Seal the foot of a connection box to the flat top of a motor housing, against coolant and oil, to IP65 and at up to 108 °C.

Take the foot's centre as datum. The foot is 48.6 mm square with 1.5 mm corners. Its middle, 39 mm square with 3 mm corners, touches the housing directly and leaves a gap of 0.8 mm round the edge. Four screws inside that middle pull the box down. An opening for leads and an earth lug, a 30.4 mm circle about the centre with an arm 19.4 mm wide, reaches to y = 20.5, slightly past the middle's edge. 3,000 a year.

The metal middle of the foot fixes the gap at 0.8 mm, so thickness alone sets the squeeze. A 1 mm sheet gives 20 percent, and tightening the screws harder cannot change it.

FKM stands both the oil and 108 °C; nitrile would harden there. Four screws close to a small foot can press solid rubber, so foam isn't needed.

The ring follows the foot's 48.6 mm outline. Its window is 39.4 mm square, 0.2 larger than the metal all round, so no rubber gets caught under the stop. That leaves a strip 4.6 mm wide. At the lead opening the window is notched to y = 20.3, and 4 mm remains, of which 3.8 is clamped. All screws lie inside the seal, so they need no sealing of their own. It is flat, so a steel-rule die cuts it from sheet.

The model, in CadQuery:

```python
"""Box gasket."""

import math
import cadquery as cq

BOX_W = 48.6
BOX_FOOT_W = 39
BOX_FOOT_R = 3
GASKET_T = 1


def box_opening(depth):
    """The way for the leads and the earth lug through floor and gasket."""
    lug = (
        cq.Workplane("XY")
        .center(0, 10)
        .rect(19, 20.6)
        .extrude(depth)
        .edges("|Z")
        .fillet(3)
    )
    return (
        cq.Workplane("XY")
        .circle(15)
        .extrude(depth)
        .union(lug)
        .edges("|Z")
        .filter(lambda e: abs(math.hypot(e.Center().x, e.Center().y) - 15) < 0.01 and e.Center().y > 1)
        .fillet(2)
    )


foot = (
    cq.Workplane("XY")
    .rect(BOX_FOOT_W + 0.4, BOX_FOOT_W + 0.4)
    .extrude(GASKET_T)
    .edges("|Z")
    .fillet(BOX_FOOT_R + 0.2)
)

gasket = (
    cq.Workplane("XY")
    .rect(BOX_W, BOX_W)
    .extrude(GASKET_T)
    .edges("|Z")
    .fillet(1.5)
    .cut(foot)
    .cut(box_opening(GASKET_T))
)

result = gasket
```
